Needed 1,200 times a year: a holder for the small gearmotor that rolls a crawler's camera head. The motor's pinion runs round a fixed gear, 21 mm between axes.

Datum: the motor's axis and its front face.
- Motor: 26 mm across, pilot 5.9 mm wide and 1 mm high, two M2 threads on a 22 mm circle.
- The fork's outer side face lies 5 mm outboard of the axis. It has a window 39 mm high, through which motor and holder go in, and two M2 threads 21.5 mm above and below the axis, 2.5 mm ahead of the motor's face.
- The fixed gear starts 5.5 mm ahead of that face.
- The gear's spindle comes within 11 mm inboard of the axis.
- Outside the fork, a cover leaves 24.2 mm above and below the axis, and 11.5 mm outboard of it; beside the motor, up to 14.5 mm above and below the axis, it leaves 14.8 mm outboard.
- Tooth force: up to 59 N, when the gear's slip clutch is at its stiffest.
- Dry gas inside the head.

The mesh needs the right distance between motor and gear, and here one dimension of the part sets it: 5 mm from the pilot's bore to the faces that rest on the fork. Both are milled in 6061. The pilot can still sit 0.05 mm off centre in its bore, so the motor is held outboard, away from the gear, while its two screws are tightened. The mesh then needs no other adjustment.

The plate is 5 mm thick and fills the space between motor and gear but for 0.5 mm. Its 6 mm bore centres the motor's pilot, and the two M2 heads are sunk into it. It is 29 mm high, to pass through the 39 mm window, and ends 7.5 mm inboard of the axis, 3.5 mm short of the spindle.

Outboard it widens into two ears, 3 mm thick, that lie on the fork's side above and below the window. The screws go in from outside, where a driver reaches them, and their heads still fit under the cover. With the ears' screws 43 mm apart, 59 N at the teeth hardly loads them.

The part in OpenSCAD (millimetres):

```openscad
// Roll bracket. Origin on the motor's axis and front face; x points inboard, into the fork, y down, and z ahead, toward the gear.

$fn = 96;

eps = 0.01;
SIDES = [-1, 1];  // above, below the axis
CLEAR_M2 = 2.4;  // ISO 273 medium
FORK_X = 26;
FINE = 0.5;
ROLL_TEETH = 72;
SMALL_TEETH = 12;
ROLL_MOTOR_X = -FINE * (ROLL_TEETH + SMALL_TEETH) / 2;
EAR_Z = 21.5;
SMALL_MOTOR_BOLTS = 22;  // bolt circle

seat = -FORK_X - ROLL_MOTOR_X;
thickness = 5;
ear = 3;
ear_end = EAR_Z + 2.2;
inboard = 7.5;
half_width = 14.5;
corner = 2;
inner_corner = 1.6;

module outline() {
    offset(r = -inner_corner) offset(delta = inner_corner) {
        translate([seat - ear, -ear_end])
            square([ear, 2 * ear_end]);
        hull() {
            translate([seat - ear, -half_width])
                square([ear, 2 * half_width]);
            for (s = SIDES)
                translate([inboard - corner, s * (half_width - corner)])
                    circle(r = corner);
        }
    }
}

// Hole down from the origin, with an optional counterbore.
module hole(d, depth, bore = 0, bore_depth = 0) {
    translate([0, 0, -depth - eps])
        cylinder(d = d, h = depth + 2 * eps);
    if (bore > 0)
        translate([0, 0, -bore_depth])
            cylinder(d = bore, h = bore_depth + eps);
}

difference() {
    linear_extrude(thickness) outline();

    translate([0, 0, thickness])
        hole(6, thickness);

    for (s = SIDES) {
        translate([0, s * SMALL_MOTOR_BOLTS / 2, thickness])
            hole(CLEAR_M2, thickness, 4.2, 2.2);
        translate([seat - ear, s * EAR_Z, thickness / 2])
            rotate([0, -90, 0])
                hole(CLEAR_M2, ear);
    }
}
```
